- Job: turns the contact rotor of an oil switch when a spring snaps over, and stops it at both ends of its travel.
- Datum: the rotor's axis. The arm hangs down and swings 45° to each side of the vertical.
- Rotor hub: a round steel bar, 30 mm in diameter, fixed square to the arm's face on the axis, on the side away from the spring. It turns in a bush of 30.1 mm bore, which begins 0.5 mm from that face.
- Spring pin: 12 mm in diameter, fixed in the arm 110 mm from the axis.
- Stops: two round posts, 18 mm in diameter, 90 mm from the axis and 66.5° to each side of the vertical. The arm's edges must meet them at the ends of the swing.
- Load: the spring pulls up to 890 N along the arm, 22.5 mm from the face that lies away from the spring. Its torque is up to 10.4 N m, and the arm strikes the posts at each operation.
- In mineral oil. Yearly need: 600.

The stops settle the width. At the end of the swing each post lies 66.5 − 45 = 21.5° from the arm's centre line, so its centre is 90 × sin 21.5° = 33 mm off that line. Taking away the post's 9 mm radius leaves 24 mm: the arm is 48 mm wide with parallel edges, and needs no separate stop.

The spring pulls beside the plate and bends it. In 5 mm plate the lever to mid-thickness is 20 mm. Across the pin hole 48 − 12.2 = 35.8 mm of width is left, and bending and direct push together give 890 × 20 / (35.8 × 5² / 6) + 890 / (35.8 × 5) = 124 MPa, which leaves room for the blows on the posts. Plate of 3 mm would reach 356 MPa, past S235's yield.

So it is a laser-cut bar with round ends, 158 mm long overall, with one 12.2 mm hole for the pin. There is no hole on the axis: the hub is welded to the flat face. A fillet round the hub would foul the bush, 0.5 mm away, so the hub's end must be bevelled 3 mm at 45° before welding, and the weld turned flush with the hub's 30 mm. Tumbling rounds the edges that strike, and zinc plating follows welding.

The part in CadQuery (millimetres):

```python
"""Drive arm. The origin is on the rotor's axis, in the face that the hub is welded to; the arm lies along +X."""

import cadquery as cq

CUT_PLAY = 0.2  # for what is let into a laser-cut opening
LEVER_T = 5
ARM_R = 110
ARM_W = 48
TOGGLE_PIN_D = 12

result = (
    cq.Workplane("XY")
    .center(ARM_R / 2, 0)
    .slot2D(ARM_R + ARM_W, ARM_W)
    .extrude(LEVER_T)
    .cut(
        cq.Workplane("XY")
        .center(ARM_R, 0)
        .circle((TOGGLE_PIN_D + CUT_PLAY) / 2)
        .extrude(LEVER_T)
    )
)
```
